Halfway along a small quadcopter's left side, seen from the front, a sloping guard plate must rest on the flat main plate, and a video antenna must stand at the same spot. This piece does both jobs. The datum is the axis of the guard's upright M2 screw, at the main plate's top face.

- The guard's underside is 4.6 mm up at the datum and falls 30 degrees outward. Its screw slot is 4.2 mm long down the slope and 2.2 mm wide, cut square through the 2.5 mm plate and centred on the screw at half the plate's thickness.
- The main plate is a crosswise beam here, 7.5 mm wide, centred 1 mm aft. It has 2.2 mm holes 7.8 mm inboard and 0.5 mm forward, and 3.1 mm inboard and 1.8 mm aft.
- The antenna's 1.8 mm stem starts 7.8 mm inboard, 0.7 mm aft and 5 mm up. It leans 26 degrees out and 16 back, and passes through a window in the guard. Its 1.1 mm lead leaves from the bottom and already has its plug on.
- A hard landing lifts the guard here with up to 26 N, which its screw takes.
- Neither piece may turn while the screw is tightened.
- 400 a year.

The sloping top, the leaning bore and the slit for the lead would take several set-ups to mill, so this is printed in PA12 powder.

It is a wedge-shaped block from 10 mm inboard of the screw to 2.6 mm outboard, 6.6 mm wide, which stays on the beam. Two 1.8 mm pegs drop into the main plate's holes and stop it turning. On top, a key 1 mm high fills the part of the guard's slot that the upright screw leaves free, so the guard is located before the screw goes in.

The antenna's bore is 2.1 mm, which leaves 0.15 mm all round for glue, and holds the stem over about 3.6 mm. The lead cannot be threaded with its plug on, so a 1.4 mm slit opens the bore to the rear and the lead is laid in sideways. The slit reaches only the bore's middle, and by itself would leave a lip at least 0.2 mm thick under the front half of the stem's foot, 0.55 mm in the lead's way. So a 1.4 mm hole runs on from the bore's lower end, 1 mm further down the same axis, into the recess below. It clears the lead by 0.15 mm all round, and leaves a ledge 0.2 mm wide under the front half of the stem.

The part in CadQuery (millimetres):

```python
"""Left support."""

from math import cos, radians, sin, tan
import cadquery as cq

M2_CLEAR = 2.2
PEG_D, PEG_LENGTH, LEAD_IN = 1.8, 1.1, 0.3  # pegs that clock the fittings in M2 clearance holes
DECK = 34.5
ARM_ROOT = 30.4
MID_PEGS = [(22.6, -1.5), (27.3, 0.8)]
RIDGE = DECK + 25
SLOPE = 30
GUARD_T = 2.5
MID_SCREW = (ARM_ROOT, -1)
SCREW_SLOT = 4.2
KEY_H, KEY_PLAY = 1, 0.15  # the key in the guard's screw slot, and its play all round
WHIP_FOOT = (22.6, -0.3, DECK + 5)
WHIP_OUT = 26
WHIP_BACK = 16
STEM_D = 1.8
COAX_SLIT = 1.4
GLUE_GAP = 0.15


def guard_top(x):
    return RIDGE - x * tan(radians(SLOPE))


def guard_under(x):
    return guard_top(x) - GUARD_T / cos(radians(SLOPE))


def slot_key():
    """Fills the corner of a guard's slot that the upright screw leaves free. Drawn hanging down into the slot, with its origin on the screw; key_place turns it over, to stand in the slot from below."""
    a = radians(SLOPE)
    slope = cq.Plane(origin=(0, 0, 0), xDir=(cos(a), 0, -sin(a)), normal=(sin(a), 0, cos(a)))
    return (
        cq.Workplane(slope)
        .moveTo(GUARD_T / 2 * tan(a), 0)
        .slot2D(SCREW_SLOT - 2 * KEY_PLAY, M2_CLEAR - 2 * KEY_PLAY)
        .extrude(-KEY_H)
        .moveTo(LEAD_IN - SCREW_SLOT / 2, 0)
        .rect(SCREW_SLOT, SCREW_SLOT)
        .cutBlind(-KEY_H)
    )


def key_place(x):
    """Where a block's key stands under a guard, for the screw that is x from the middle; measured from the deck."""
    return cq.Location((0, 0, guard_under(x) - DECK), (0, 1, 0), 180)


def whip_place():
    return (
        cq.Location(WHIP_FOOT)
        * cq.Location((0, 0, 0), (1, 0, 0), -WHIP_BACK)
        * cq.Location((0, 0, 0), (0, 1, 0), WHIP_OUT)
    )


def make_right_support():
    """Under the guard's rib; holds a video antenna. Its origin is on the deck, on its screw."""
    x, y = MID_SCREW
    inner, outer = 20.4, 33
    seat = cq.Location((-x, -y, -DECK)) * whip_place()
    support = (
        cq.Workplane("XZ", origin=(0, 0.6 + 3.3, 0))
        .polyline([
            (inner - x, 0),
            (outer - x, 0),
            (outer - x, guard_under(outer) - DECK),
            (inner - x, guard_under(inner) - DECK),
        ])
        .close()
        .extrude(2 * 3.3)
        .edges("|Z")
        .fillet(1.2)
    )
    stem = cq.Workplane(cq.Plane(seat)).circle(STEM_D / 2 + GLUE_GAP).extrude(8)
    # runs on 1 mm below the stem's foot, so that the lead clears into the recess
    lead = cq.Workplane(cq.Plane(seat)).workplane(offset=-1).circle(COAX_SLIT / 2).extrude(2)
    support = support.cut(stem).cut(lead)

    # The lead is laid in from behind, with its plug on
    foot_x, foot_y, foot_z = seat.toTuple()[0]
    head_x, _, head_z = (seat * cq.Location((0, 0, 6))).toTuple()[0]
    half = COAX_SLIT / 2
    way = [(foot_x - 0.5, 0), (foot_x - 0.5, foot_z - 1), (head_x, head_z)]
    slit = (
        cq.Workplane("XZ", origin=(0, foot_y, 0))
        .polyline([(u + half, z) for u, z in way] + [(u - half, z) for u, z in reversed(way)])
        .close()
        .extrude(-6)
    )
    recess = (
        cq.Workplane("XY", origin=(foot_x - 0.5, foot_y, 1))
        .rect(COAX_SLIT, 2.4)
        .extrude(foot_z - 1.3)
    )
    support = support.cut(slit).cut(recess)

    support = support.union(cq.Workplane(obj=slot_key().val().moved(key_place(x))))
    support = support.cut(cq.Workplane("XY").circle(M2_CLEAR / 2).extrude(RIDGE - DECK))

    pegs = (
        cq.Workplane("XY")
        .pushPoints([(peg_x - x, peg_y - y) for peg_x, peg_y in MID_PEGS])
        .circle(PEG_D / 2)
        .extrude(-PEG_LENGTH)
        .faces("<Z")
        .edges()
        .chamfer(LEAD_IN)
    )
    return support.union(pegs)


piece = make_right_support()

result = piece.mirror("YZ")
```
